This rail carries one edge of a removable shelf in a vacuum drying oven and brings it heat from the chamber wall. One design serves left and right: 1,600 a year. Measure from the wall, the shelf's underside and the shelf's middle, in mm.

- Wall: up to 200 °C; three M5 studs, 12 long, at 0 and ±105, 21 up. Weld flanges are 6.5 across, 1 high.
- Shelf: aluminium, 3 thick, 20 kg on two rails; edge at 5, in the front half at 11.5; turned-up ends from 25.
- Travel: 140 forward, to an M3 stop screw with a head 3 high, 133 forward, 7.5 out. The load's middle must stay over the rail. The tail, then 1.5 behind the middle, must not lift. Raising the shelf 3 at the stop frees it.
- A leaf spring sits 9 up, on M3 screws at ±20, 16 from the wall.

Expect 0.1 mbar and solvent vapour.

The rail is both support and heat path, so I choose aluminium 6063-T6, extruded, sawn and milled. Nickel, 15 µm thick, keeps the aluminium shelf from galling on it.

At 280 mm long, its front end lies just under the middle of a drawn load. The lower ledge is 30 wide and reaches at least 18.5 mm under the shelf.

The upper ledge leaves a groove of 4 mm for the 3 mm shelf. I mill it back to the middle 54 mm, which still covers the drawn shelf's tail. At full length, the shelf could rise only 1 mm at its stop, whose head is 3 high. Ramps under both ends lead the shelf in. Its width of 21 clears the shelf's turned-up ends by 4 mm.

Holes of 8 clear the studs' weld flanges. The ledges are 5 thick, ten pitches of M3, and tapped through so that no air is trapped. Stop threads at both ends let one rail fit either side.

The model, in CadQuery:

```python
"""Shelf rail. Bolted to the heated wall, which is z = 0: in vacuum it is the way that heat takes into the shelf."""

import cadquery as cq

SHELF_T = 3
RAIL_L = 280
RAIL_W = 30
RAIL_TOP = 31
RAIL_WEB = 4
RAIL_FILLET = 0.5
LEDGE_T, RAIL_GROOVE = 5, SHELF_T + 1
KEEPER_L, KEEPER_W, KEEPER_RAMP = 54, 21, (8, 2)  # the short upper ledge, with a lead-in under each end
SHELF_STOP_X = 133
SHELF_STOP_OFF = 7.5
RAIL_STUD_PITCH = 105
RAIL_STUD_Z = 21
RAIL_HOLE = 8
CLIP_OFF = 16
CLIP_PITCH = 40

BOTH = (-1, 1)
RAIL_HOLES = [(i * RAIL_STUD_PITCH, RAIL_STUD_Z) for i in (-1, 0, 1)]
CLIP_HOLES = [(s * CLIP_PITCH / 2, CLIP_OFF) for s in BOTH]
SHELF_STOP_HOLES = [(s * SHELF_STOP_X, SHELF_STOP_OFF) for s in BOTH]


def rail_section():
    """Seen along the rail: the wall is x = 0, and the shelf lies on y = 0."""
    return cq.Workplane("ZY").polyline([
        (0, -LEDGE_T),
        (RAIL_W, -LEDGE_T),
        (RAIL_W, 0),
        (RAIL_WEB, 0),
        (RAIL_WEB, RAIL_GROOVE),
        (KEEPER_W, RAIL_GROOVE),  # keeps a drawn shelf from tipping
        (KEEPER_W, RAIL_GROOVE + LEDGE_T),
        (RAIL_WEB, RAIL_GROOVE + LEDGE_T),
        (RAIL_WEB, RAIL_TOP),
        (0, RAIL_TOP),
    ]).close()


end, (run, rise) = KEEPER_L / 2, KEEPER_RAMP
rail = rail_section().extrude(RAIL_L / 2, both=True).edges("|X").fillet(RAIL_FILLET)

keeper_end = (
    cq.Workplane("XY", origin=(0, 0, RAIL_WEB))
    .polyline([
        (end - run, RAIL_GROOVE),
        (end - run, RAIL_GROOVE / 2),
        (RAIL_L / 2, RAIL_GROOVE / 2),
        (RAIL_L / 2, RAIL_STUD_Z),
        (end, RAIL_STUD_Z),
        (end, RAIL_GROOVE + rise),
    ])
    .close()
    .extrude(RAIL_W)
)
rail = rail.cut(keeper_end).cut(keeper_end.mirror("YZ"))

stud_holes = cq.Workplane("XY").pushPoints(RAIL_HOLES).circle(RAIL_HOLE / 2).extrude(RAIL_WEB)
rail = rail.cut(stud_holes)  # clears the stud's weld

# M3, through, so that it traps no air
clip_taps = (
    cq.Workplane("XZ", origin=(0, RAIL_GROOVE + LEDGE_T, 0))
    .pushPoints(CLIP_HOLES)
    .circle(3 / 2)
    .extrude(LEDGE_T)
)
stop_taps = cq.Workplane("XZ").pushPoints(SHELF_STOP_HOLES).circle(3 / 2).extrude(LEDGE_T)
rail = rail.cut(clip_taps).cut(stop_taps)

result = rail
```
